- This piece joins the front and rear rails of a wardrobe's base, at either end, and carries part of the carcass side.
- Datum: the middle of its length and width, at its underside.
- The front and rear rails' facing sides are 360 apart. Each has two 8 mm dowels, 25 either side of the middle and 25 up, standing 25 out.
- Those rails are 100 wide and 50 high. Their ends, flush with this piece's outer face, step in by 5 at height 32, and the top edge there has a 6 mm radius; the moulding must run on round the corner.
- The carcass side stands on top, 18 thick, its middle 14 outward. It has screw holes 33 deep, 80 either side of the datum, for 4 x 50 screws with 10 mm flanges.
- The carcass side swells and shrinks with the seasons, moving up to 2 mm lengthwise at each screw.
- Worst load: about 850 N down.
- Two per wardrobe, 6,000 a year, indoors.

The rail must hold the carcass side down without stopping its movement. It is sawn from pine with the grain lengthwise, 360 x 100 x 50, then routed, bored and lacquered. Spread over 360 mm, 850 N bends it with 38 N·m, about 1 N/mm², so the section simply follows its neighbours.

The outer edge repeats the 5 mm step and 6 mm round, both within reach of stock cutters. Each end has two 8 mm holes, 26 deep, for the dowels and a little glue.

The screws go up through slots 5 mm wide with 8 mm between end centres, so a 4 mm screw can travel at least 4 mm either way. Wells 12 wide and 32 deep sink the flanges out of sight. They leave 18 mm of wood under each head, and the 50 mm screw reaches 32 into the carcass side.

The part in CadQuery (millimetres):

```python
"""Base side."""

import cadquery as cq

WIDTH = 1500
DEPTH = 530
T = 18
PITCH = 476  # from upright to upright
INNER = 3 * PITCH - T
SIDE_X = 1.5 * PITCH
BACK_T = 3
BASE_H, BASE_W, STEP_W, STEP_H, STEP_R = 50, 100, 5, 18, 6
LEDGE = (WIDTH - INNER) / 2 - T
BASE_Y = (BASE_W / 2 - LEDGE, DEPTH + BACK_T - BASE_W / 2)  # middles of front and back rail
BASE_SIDE_X, BASE_SIDE_L = (WIDTH - BASE_W) / 2, BASE_Y[1] - BASE_Y[0] - BASE_W
SLOT_X, SLOT_Y = (-80, 80), BASE_SIDE_X - SIDE_X  # in a side rail: under the carcass's side, and clear of the feet
WELL_D, WELL_DEEP, SLOT_W, SLOT_PLAY = 12, 32, 5, 8  # sunk screws; the carcass swells in depth over slots
DOWEL_D = 8
BASE_HOLE = 26
BASE_DOWELS = (-25, 25)
UP = (True, True, False)

# A rail along x, stepped and rounded along its outer edge, which faces -Y
rail = (
    cq.Workplane("XY")
    .box(BASE_SIDE_L, BASE_W, BASE_H - STEP_H, centered=UP)
    .union(
        cq.Workplane("XY", origin=(0, STEP_W / 2, 0))
        .box(BASE_SIDE_L, BASE_W - STEP_W, BASE_H, centered=UP)
    )
    .faces(">Z").edges("<Y").fillet(STEP_R)
)

for end in (">X", "<X"):
    rail = (
        rail.faces(end).workplane(origin=(0, 0, BASE_H / 2))
        .pushPoints([(y, 0) for y in BASE_DOWELS])
        .hole(DOWEL_D, BASE_HOLE)
    )

for width, depth in ((WELL_D, WELL_DEEP), (SLOT_W, BASE_H)):
    rail = rail.cut(
        cq.Workplane("XY")
        .pushPoints([(x, SLOT_Y) for x in SLOT_X])
        .slot2D(SLOT_PLAY + width, width)
        .extrude(depth)
    )

result = rail
```
